Design the chassis floor of a 500 g radio-controlled toy, 60,000 a year, for indoor use and drops. Positions are x from the centreline, y rearward, z above the ground. Two 30 mm wheels, at x ±28.2 to ±35.7, turn on 2.5 mm axles at y 63, z 15. Their motors (20 mm across, 15 over flats, 25 long) lie crosswise at z 15, y 34.9 and 91.1, with 2 mm gear shafts between. One cover closes both drives from above. Two castors swivel on 2 mm pins at x ±18.9, y −19.2; their 9 mm rollers trail by 6.9 mm. A 58 × 29 × 14.6 mm battery pack must weigh on the wheels and come out downward through a screwed door. A 68 × 24 mm circuit board sits at y 13.6, z 17. The upper body takes four 2.6 mm screws from below at x ±32.2, y 42.5 and 94, with its bosses ending at z 50. Side tracks start at x ±39.3 and end short of y 82; each has a 2.3 mm screw at y 25.5 and pegs at y 14 and 61, all at z 11. A foot plate covers the front, on two 2.6 mm screws from below at x 0, y −16 and −26.8, and a nose piece behind it takes a 2.3 mm screw from above at x 0, y −7.8, z 18. An 11 × 6 mm slide switch at x 0, y 63 is worked from below. The battery's 20 × 6.6 × 8 mm plug and its spare lead lie over the pack.

Everything heavy has to drop in from above, and the battery from below, so the part is an open tray: injection-moulded ABS, 1.6 mm thick, its underside 3 mm off the ground.

- **Drives.** Bearing walls and motor cradles end at z 15, the height of all the shafts. Each forms half a bearing, and the cover brings the other half.
- **Wheel slots.** At the floor's top face, z 4.6, a 30 mm tyre is 21.6 mm long. The slots are 25 mm.
- **Castors.** A trailing roller sweeps a radius of about 11.5 mm, so the wells are 23.6 mm across, with domed roofs that hold the pins.
- **Battery.** The pack stands on edge behind the axle in a bay 59.4 × 15.6 mm. A brass insert takes the door's screw, since it is undone for each charge.
- **Body screws.** Four hollow towers rise to the bosses, and sockets 1.5 mm deep centre them.

The model, in build123d:

```python
"""Tub."""

import math
from build123d import *

def polar(centre, radius, degrees):
    return centre[0] + radius * math.cos(math.radians(degrees)), centre[1] + radius * math.sin(math.radians(degrees))


def heading(a, b):
    return math.degrees(math.atan2(b[1] - a[1], b[0] - a[0]))


SIDES = (1, -1)
WALL = 1.6
DRAFT, RIB_DRAFT = 1, 0.6
PIN = 2.5
FINE_FAST = 1.98
CASTOR_PIN = 9
LEAD_IN = 0.4  # at the mouth of a pin's hole
SHAFT = 2
TINY, SMALL, LARGE = 2, 2.3, 2.6  # self-tapping screws
PILOT = {TINY: 1.6, SMALL: 1.85, LARGE: 2.1}
DOOR_THREAD = 2.5
INSERT = (3.5, 4)
DOOR_BOSS = 6.8
DOOR_BOSS_D = 8
FLOOR = 3
RIM = 15
TRAY_TOP = 9.5
DECK = FLOOR + WALL
TUB_REAR, BULKHEAD_TOP = 120.6, 21.4
TUB_PLAN = ((0, -0.9), (38.5, -0.9), (38.5, 82.5), (45, 82.5), (45, 94), (40.5, TUB_REAR, 4), (0, TUB_REAR))
TRAY_HALF, TRAY_FRONT = 32, -32.3
PACK = (58, 29, 14.6)
BAY_HALF, BAY_FRONT, BAY_REAR, BAY_MOUTH, BAY_TOP = 29.7, 101.7, 117.3, 118.8, 47
BAY_Y, PACK_TOP = (BAY_FRONT + BAY_REAR) / 2, DECK + PACK[1]
BAY_WINDOW = (9, 7)
BAY_WINDOW_AT = (21, 112.4)
DOOR_TAB_W, DOOR_HOOK, DOOR_SCREW = 10, 2.9, (34.2, BAY_Y)
TOWERS, TOWER_TOP = [(s * 32.2, y) for s in SIDES for y in (42.5, 94)], 50
FOOT_SCREWS, FOOT_SEAT = ((0, -16), (0, -26.8)), 7.4
NOSE_SCREW, NOSE_SEAT = (0, -7.8), 18
CASTORS, CASTOR_WELL, CASTOR_ROOF, CASTOR_UNDER = [(s * 18.9, -19.2) for s in SIDES], 23.6, 9.6, 3.8
BOARD_AT = (0, 13.6)
BOARD_Z = 17
BOARD_HOLES = ((-30.5, -8.5), (30.5, -8.5))
SWITCH = (11, 6, 5)
TRACK_SCREW = (25.5, 11)
TRACK_PEGS = ((14, 11), (61, 11))
AXLE_Y = 63
WHEEL_X = 28.2
WHEEL_W = 7.5
MODULE = 0.5
PINION = 10
DRIVE_WHEEL = 26
AXLE_WHEEL = 30
MESH_PLAY = 0.05
SECOND_Y = AXLE_Y - MODULE * (PINION + AXLE_WHEEL) / 2 - MESH_PLAY
FIRST_Y = SECOND_Y - MODULE * (PINION + DRIVE_WHEEL) / 2 - MESH_PLAY
MOTOR_Y = FIRST_Y - MODULE * (PINION + DRIVE_WHEEL) / 2 - MESH_PLAY
MOTOR_X = 12
GEAR_WALLS = (12.1, 24.9)
CRADLES = (-9, 5)
MOTOR_D = 20
MOTOR_FLATS = 15
MOTOR_L = 25
MOTOR_BOSS = 6
COVER_SCREWS = [(0, AXLE_Y + s * 13.5) for s in SIDES]
COVER_SEAT = 13.4


def outline(*points):
    """A closed sketch; a third number rounds that corner."""
    with BuildSketch() as sketch:
        Polygon(*(p[:2] for p in points), align=None)
        for p in points:
            if len(p) > 2:
                fillet(sketch.vertices().sort_by_distance((*p[:2], 0))[0], p[2])
    return sketch.face()


def flipped(points):
    return [(-p[0], *p[1:]) for p in points]


def both(*half):
    """A symmetric sketch from its right half."""
    points = [*half, *flipped([p for p in half if p[0]])[::-1]]
    flat = lambda k: not points[k][0] and points[k - 1][1] == points[k][1]
    return outline(*(p for k, p in enumerate(points) if not flat(k)))


def twin(*sketches):
    """These sketches and their mirror images."""
    return [*sketches, *(s.mirror(Plane.YZ) for s in sketches)]


def rect(u0, u1, v0, v1, r=0):
    return outline(*((u, v, r) if r else (u, v) for u, v in ((u0, v0), (u1, v0), (u1, v1), (u0, v1))))


def centred(at, wide, high, r=0):
    return rect(at[0] - wide / 2, at[0] + wide / 2, at[1] - high / 2, at[1] + high / 2, r)


def disc(d, at=(0, 0)):
    return Face(Wire.make_circle(d / 2, Plane((*at, 0))))


def discs(d, places):
    return [disc(d, at) for at in places]


def bar(a, b, wide, wide_b=None):
    """Two round ends and their tangents."""
    ra, rb, way = wide / 2, (wide_b or wide) / 2, heading(a, b)
    lean = math.degrees(math.acos((ra - rb) / math.dist(a, b)))
    with BuildSketch() as sketch:
        with BuildLine():
            Line(polar(a, ra, way - lean), polar(b, rb, way - lean))
            ThreePointArc(polar(b, rb, way - lean), polar(b, rb, way), polar(b, rb, way + lean))
            Line(polar(b, rb, way + lean), polar(a, ra, way + lean))
            ThreePointArc(polar(a, ra, way + lean), polar(a, ra, way + 180), polar(a, ra, way - lean))
        make_face()
    return sketch.face()


def inset(sketch, by=WALL):
    return Face(sketch.outer_wire().offset_2d(-by, kind=Kind.INTERSECTION))


def border(sketch, wide):
    return Face(sketch.outer_wire(), [inset(sketch, wide).outer_wire()])


def prisms(axis, start, end, sketches, draft=DRAFT):
    """Sketches drawn out along an axis, narrowing from start to end. Across x they are (y, z), across y (x, z)."""
    plane, sign = {"x": (Plane.YZ, 1), "y": (Plane.XZ, -1), "z": (Plane.XY, 1)}[axis]
    base, way, solids = plane.offset(sign * start), plane.z_dir * sign * (end - start), []
    for sketch in sketches:
        solid = Solid.extrude(base * sketch, way)
        walls = [f for f in solid.faces() if abs(f.normal_at().dot(way)) < 1e-3]
        solids.append(solid.draft(walls, Plane(base.origin, z_dir=way), draft) if draft else solid)
    return solids


def pad(axis, start, end, *sketches, draft=DRAFT, within=None, at=None, mode=Mode.ADD):
    """A drafted extrusion; within is a body that trims it, at a place to put it."""
    solids = prisms(axis, start, end, sketches, draft)
    if within:
        solids = [part for solid in solids for part in (solid & within).solids()]
    add([at * solid for solid in solids] if at else solids, mode=mode)


def pocket(*args, **words):
    pad(*args, **words, mode=Mode.SUBTRACT)


def bore(axis, start, end, d, *places, **words):
    pocket(axis, start, end, *discs(d, places), draft=0, **words)


def pin_hole(axis, mouth, end, d, *places):
    """Holes for pins, each with a lead-in at its mouth."""
    r, deep, k = d / 2, abs(end - mouth), "xyz".index(axis)
    section = Plane.XZ * outline((0, -0.2), (r + LEAD_IN, -0.2), (r + LEAD_IN, 0), (r, LEAD_IN), (r, deep), (0, deep))
    way = [math.copysign(1, end - mouth) * (n == k) for n in range(3)]
    add([Plane((*at[:k], mouth, *at[k:]), z_dir=way).location * Solid.revolve(section, 360, Axis.Z) for at in places], mode=Mode.SUBTRACT)


def bosses(axis, root, tip, places, screw=SMALL, deep=None):
    """Screw bosses with cored pilots."""
    deep = math.copysign(deep or min(abs(tip - root), 12), root - tip)
    pad(axis, root, tip, *discs(2 * screw + 0.02 * abs(tip - root), places), draft=RIB_DRAFT)
    pocket(axis, tip, tip + deep, *discs(PILOT[screw] + 0.1, places), draft=RIB_DRAFT)


def wells(axis, outside, seat, places, screw=SMALL, socket=0):
    """Sunk seats for screw heads, from an outer face to the face that is clamped. A socket of that depth centres the other piece's boss."""
    way, mouth = math.copysign(1, seat - outside), 2 * screw + 0.5 + 0.02 * abs(seat - outside)
    pad(axis, outside + way * WALL / 2, seat + way * socket, *discs(mouth + 2.6, places), draft=RIB_DRAFT)
    pocket(axis, outside, seat - way * WALL, *discs(mouth, places), draft=RIB_DRAFT)
    if socket:
        pocket(axis, seat + way * socket, seat, *discs(2 * screw + 0.1 + 0.35 * socket, places), draft=10)
    bore(axis, seat - way * WALL, seat, screw + 0.3, *places)


def insert_boss(outside, at):
    """The seat of the insert, in a boss of its own behind a door's boss."""
    seat, (d, long) = outside + DOOR_BOSS, INSERT
    pad("z", seat + 1, seat + long + 2.4, disc(2 * d, at))
    bore("z", seat, seat + long, d, at)
    pocket("z", seat + long, seat + long + 1, disc(DOOR_THREAD + 0.3, at))


def geared(side, sketch):
    """A plan of the right wheel's drive, turned to that side."""
    return sketch.rotate(Axis((0, AXLE_Y, 0), (0, 0, 1)), 90 - 90 * side)


def motor_section(gap=0):
    return (disc(MOTOR_D + 2 * gap) & centred((0, 0), MOTOR_FLATS + 2 * gap, 2 * MOTOR_D)).face()


def drive_walls(root, lap=0):
    """Bearing walls and motor cradles."""
    inner, outer = GEAR_WALLS
    plans = [rect(x, x + WALL, MOTOR_Y - 8 - lap, AXLE_Y + 10) for x in GEAR_WALLS]
    plans += [rect(inner + 1, outer + 1, *y) for y in ((MOTOR_Y - 8 - lap, MOTOR_Y - 6.8), (AXLE_Y + 8.8, AXLE_Y + 10))]
    plans += [rect(x, x + 1.4, MOTOR_Y - 8.5 - lap, MOTOR_Y + 9.4) for x in CRADLES]
    plans += [rect(x, x + 1.6, y - 1.7, y + 1.7) for x in (inner - 1, outer + 1) for y in (FIRST_Y + 0.4, SECOND_Y)]
    pad("z", root, RIM, *(geared(side, plan) for side in SIDES for plan in plans), draft=RIB_DRAFT)
    for side in SIDES:
        place = Pos(0, AXLE_Y) * Rot(0, 0, 90 - 90 * side) * Pos(0, -AXLE_Y)
        pocket("x", MOTOR_X - MOTOR_L, MOTOR_X, Pos(MOTOR_Y, RIM) * motor_section(0.05), draft=0, at=place)
        bore("x", MOTOR_X, inner + 2, MOTOR_BOSS + 0.1, (MOTOR_Y, RIM), at=place)
        bore("x", inner + 0.1, outer + WALL - 0.1, SHAFT + 0.05, (FIRST_Y, RIM), (SECOND_Y, RIM), at=place)
        bore("x", inner - 1, outer + 2, PIN + 0.15, (AXLE_Y, RIM), at=place)


bay, mouth = rect(-BAY_HALF, BAY_HALF, BAY_FRONT, BAY_REAR), rect(-BAY_HALF, BAY_HALF, BAY_FRONT, BAY_MOUTH)
lug = bar(DOOR_SCREW, (BAY_HALF - 2, BAY_Y), DOOR_BOSS_D + 0.8)
with BuildPart() as tub:
    pad("z", RIM, FLOOR, both(*TUB_PLAN))
    pad("z", TRAY_TOP - 1.5, FLOOR, rect(-TRAY_HALF, TRAY_HALF, TRAY_FRONT, 0, 2))
    pad("z", TRAY_TOP, TRAY_TOP - 1.5, rect(-38.3, 38.3, -33.5, 0))
    pocket("z", RIM, DECK, inset(both(*TUB_PLAN)))
    pad("z", TRAY_TOP, RIM, rect(-38.3, 38.3, -1.05, 0))
    pad("z", RIM, BULKHEAD_TOP, rect(-35.2, 35.2, -0.8, 0.6))
    pocket("z", TRAY_TOP, DECK, rect(WALL - TRAY_HALF, TRAY_HALF - WALL, TRAY_FRONT + WALL, -1.05))
    # Domed wells for the castors
    pad("z", DECK, CASTOR_ROOF - 1.4, *discs(CASTOR_WELL + 2.2, CASTORS))
    pad("z", CASTOR_ROOF - 1.4, CASTOR_ROOF + 1.4, *discs(CASTOR_WELL + 1.9, CASTORS), draft=56)
    pad("z", CASTOR_ROOF + 1.4, CASTOR_UNDER + CASTOR_PIN - 0.3, *discs(4.8, CASTORS))
    pocket("z", FLOOR, CASTOR_ROOF - 2.4, *discs(CASTOR_WELL, CASTORS))
    pocket("z", CASTOR_ROOF - 2.4, CASTOR_ROOF, *discs(CASTOR_WELL - 0.3, CASTORS), draft=55)
    pin_hole("z", CASTOR_ROOF, CASTOR_UNDER + CASTOR_PIN, FINE_FAST, *CASTORS)
    # Battery bay with the pack's stops, the lead's window, and the door's slot and screw
    pad("z", DECK, BAY_TOP, inset(bay, -1.5), draft=RIB_DRAFT)
    pad("z", RIM, DECK, rect(-BAY_HALF - 1.4, BAY_HALF + 1.4, BAY_REAR, TUB_REAR - 1), draft=0)
    pad("z", DECK, FLOOR + DOOR_BOSS + WALL, inset(lug, -1.4), centred((DOOR_SCREW[0] + 5.2, BAY_Y), 4, 5))
    insert_boss(FLOOR, DOOR_SCREW)
    pocket("z", FLOOR, BAY_TOP - WALL, bay, draft=RIB_DRAFT)
    pocket("z", FLOOR, RIM - WALL, mouth, draft=RIB_DRAFT)
    pocket("z", FLOOR, FLOOR + DOOR_BOSS, lug)
    pocket("z", FLOOR, DECK + 2, rect(-BAY_HALF - DOOR_HOOK, 1 - BAY_HALF, BAY_Y - DOOR_TAB_W / 2 - 0.4, BAY_Y + DOOR_TAB_W / 2 + 0.4))
    pad("z", BAY_TOP - WALL, PACK_TOP + 0.2, *twin(rect(26.4, BAY_HALF, BAY_Y - 0.7, BAY_Y + 0.7)), draft=RIB_DRAFT)
    pocket("z", BAY_TOP - WALL, BAY_TOP, centred(BAY_WINDOW_AT, *BAY_WINDOW, 0.5), draft=0)
    # Board, drive, switch and fastenings
    bosses("z", DECK, BOARD_Z, [(x, BOARD_AT[1] + y) for x, y in BOARD_HOLES], deep=9)
    pad("z", DECK, BOARD_Z, *twin(centred((12, BOARD_AT[1] + 8), 1.4, 5)), draft=RIB_DRAFT)
    drive_walls(DECK, lap=1.5)
    pad("z", DECK, RIM + 2, *(geared(s, centred((MOTOR_X - MOTOR_L - 2.9, MOTOR_Y), WALL, 7)) for s in SIDES), draft=RIB_DRAFT)
    pocket("z", FLOOR, DECK, *twin(rect(WHEEL_X - 0.7, WHEEL_X + WHEEL_W + 0.7, AXLE_Y - 12.5, AXLE_Y + 12.5)), draft=0)
    pad("z", DECK, DECK + 3, border(centred((0, AXLE_Y), SWITCH[0] + 2.6, SWITCH[1] + 2.6), 1.2), draft=0)
    pocket("z", FLOOR, DECK, centred((0, AXLE_Y), 6.6, 3.6), draft=0)
    bosses("z", DECK, COVER_SEAT, COVER_SCREWS, LARGE)
    bosses("z", DECK, NOSE_SEAT, [NOSE_SCREW])
    pad("z", DECK, RIM, *twin(rect(35, 37.6, TOWERS[0][1] - 3, TOWERS[0][1] + 3)), draft=RIB_DRAFT)
    pad("z", DECK, BAY_TOP - 1, *twin(rect(BAY_HALF - 1.4, BAY_HALF + 0.8, TOWERS[1][1], BAY_FRONT - 0.4)), draft=RIB_DRAFT)
    wells("z", FLOOR, TOWER_TOP, TOWERS, LARGE, socket=1.5)
    wells("z", FLOOR, FOOT_SEAT, FOOT_SCREWS, LARGE)
    pad("z", DECK, TRACK_SCREW[1] + 2.2, *twin(rect(31.6, 37.4, TRACK_SCREW[0] - 2.2, TRACK_SCREW[0] + 2.2)), draft=RIB_DRAFT)
    for s in SIDES:
        bore("x", s * 39, s * 32.4, PILOT[SMALL], TRACK_SCREW)
        bore("x", s * 39, s * 36.2, 2.6, *TRACK_PEGS)

result = tub.part
```
